An inductive switch tells a milling machine that its spindle slide has reached the top. Design its holder; two a year.

Datum: the inner rear edge of an aluminium column 30 wide and 40 deep. x points inward from the column's inner face, z forward from its back face.
- Target: a screw head on the slide. Its face passes at x = 19 and its centre at z = 63, moving along the column.
- Switch: 28 × 16 × 10 thick, 10 g, to stand 2 off the target. Two M3 bushes, 16 apart along the column, open on its back. Their line must lie at z = 56.
- Column: M3 threads in its back face at x = -6 and x = -18.
- The trip point must be adjustable by 2.5 each way along the column.
- A hand may knock it with 150 N, and it must not stay bent.

The only free threads are on the column's back, while the switch belongs well in front, so the holder has to reach round the edge. A bent sheet angle does that in one piece: 2 mm steel, 28 wide, with a foot of 31 and a leg of 62.

The switch's back has to stand at 19 - 2 - 10 = 7 from the column, and that fixes the leg's outer face. Its inner face is then 5 clear of the column, and the bend, 3 in inside radius, misses the column's edge.

The foot has two slots, 3.4 wide and 9 long, across its width. They let the bracket slide 2.8 each way along the column. The leg has two plain 3.4 holes for the switch.

The weakest section is across a slot, where 19 mm of width remains. A 150 N knock at the switch gives 150 × 56 / (19 × 2² / 6) = 660 MPa there, which would leave soft C45 bent. So it is laser-cut and bent soft, then hardened to 44 HRC and coated with zinc flake.

The model, in FreeCAD:

```python
"""Upper switch bracket.

The origin is the heel, where the outer faces of foot and leg would meet: x = 7, z = -2 from the column's datum edge.
Here x runs the other way, along the foot; z runs forward, up the leg.
"""

import math

import FreeCAD as App
import Part
from FreeCAD import Vector

LEFT = Vector(-1, 0, 0)
CLEAR = {3: 3.4, 4: 4.5, 5: 5.5, 6: 6.6, 8: 9}  # ISO 273 medium
SHEET, CORNER_R = 2, 2
Y_BRACKET, X_BRACKET, UPPER_BRACKET, LOWER_BRACKET = (28, 20, 18, SHEET), (40, 20, 18, SHEET), (28, 31, 62, SHEET), (28, 50, 60, SHEET)
BEND_R, SLOT_AT, Y_SLOT_PITCH, X_SLOT_PITCH, SLOT_WEB, FOOT_HOLES = 1.5, 13, 13, 19, 4, (6, 18)  # the inside radius is in thicknesses
SENSOR_AT = {"Y": 14, "X": 11, "upper": 58, "lower": 54}  # its screws, up the leg
X_SENSOR_OUT = 5  # an X sensor takes the outer of two places on its bracket
SWITCH_PITCH = 16


def row(count, pitch):
    """Evenly spaced places about 0."""
    return [(k - (count - 1) / 2) * pitch for k in range(count)]


def holes(points, way, d, depth):
    """A drill at each point, way pointing out of the work."""
    return [Part.makeCylinder(d / 2, depth, point, -way) for point in points]


def slot(x, y, length, d, depth):
    """A slot along y, length overall."""
    r = d / 2
    h = length / 2 - r
    a, b = Vector(x + r, y - h, 0), Vector(x + r, y + h, 0)
    c, e = Vector(x - r, y + h, 0), Vector(x - r, y - h, 0)
    outline = Part.Wire([
        Part.LineSegment(a, b).toShape(),
        Part.Arc(b, Vector(x, y + h + r, 0), c).toShape(),
        Part.LineSegment(c, e).toShape(),
        Part.Arc(e, Vector(x, y - h - r, 0), a).toShape(),
    ])
    return Part.Face(outline).extrude(Vector(0, 0, depth))


def angle(width, foot_l, leg, t):
    """Sheet bent at a right angle."""
    def at(x, z):
        return Vector(x, -width / 2, z)

    centre = (BEND_R + 1) * t  # of both bend radii
    inner = centre - BEND_R * t * math.sqrt(0.5)
    outer = centre - (BEND_R + 1) * t * math.sqrt(0.5)
    section = Part.Wire([
        Part.LineSegment(at(centre, 0), at(foot_l, 0)).toShape(),
        Part.LineSegment(at(foot_l, 0), at(foot_l, t)).toShape(),
        Part.LineSegment(at(foot_l, t), at(centre, t)).toShape(),
        Part.Arc(at(centre, t), at(inner, inner), at(t, centre)).toShape(),
        Part.LineSegment(at(t, centre), at(t, leg)).toShape(),
        Part.LineSegment(at(t, leg), at(0, leg)).toShape(),
        Part.LineSegment(at(0, leg), at(0, centre)).toShape(),
        Part.Arc(at(0, centre), at(outer, outer), at(centre, 0)).toShape(),
    ])
    bent = Part.Face(section).extrude(Vector(0, width, 0))
    corners = [e for e in bent.Edges if abs(e.Length - t) < 1e-5
               and (abs(e.CenterOfMass.x - foot_l) < 1e-5 or abs(e.CenterOfMass.z - leg) < 1e-5)]
    return bent.makeFillet(CORNER_R, corners)


BRACKETS = {**{name: (sizes, [(SLOT_AT, y, pitch - SLOT_WEB) for y in row(2, pitch)]) for name, sizes, pitch in (("Y", Y_BRACKET, Y_SLOT_PITCH), ("X", X_BRACKET, X_SLOT_PITCH))},
            **{name: (sizes, [(sizes[1] - x, 0, Y_SLOT_PITCH - SLOT_WEB) for x in FOOT_HOLES]) for name, sizes in (("upper", UPPER_BRACKET), ("lower", LOWER_BRACKET))}}


def sensor_holes(name):
    return [y + out for out in (row(2, 2 * X_SENSOR_OUT) if name == "X" else [0]) for y in row(2, SWITCH_PITCH)]


name = "upper"

sizes, slots = BRACKETS[name]
piece = angle(*sizes)
piece = piece.cut([slot(x, y, length, CLEAR[3], SHEET) for x, y, length in slots])
piece = piece.cut(holes([Vector(0, y, SENSOR_AT[name]) for y in sensor_holes(name)], LEFT, CLEAR[3], SHEET))

result = piece
Part.show(result)
```
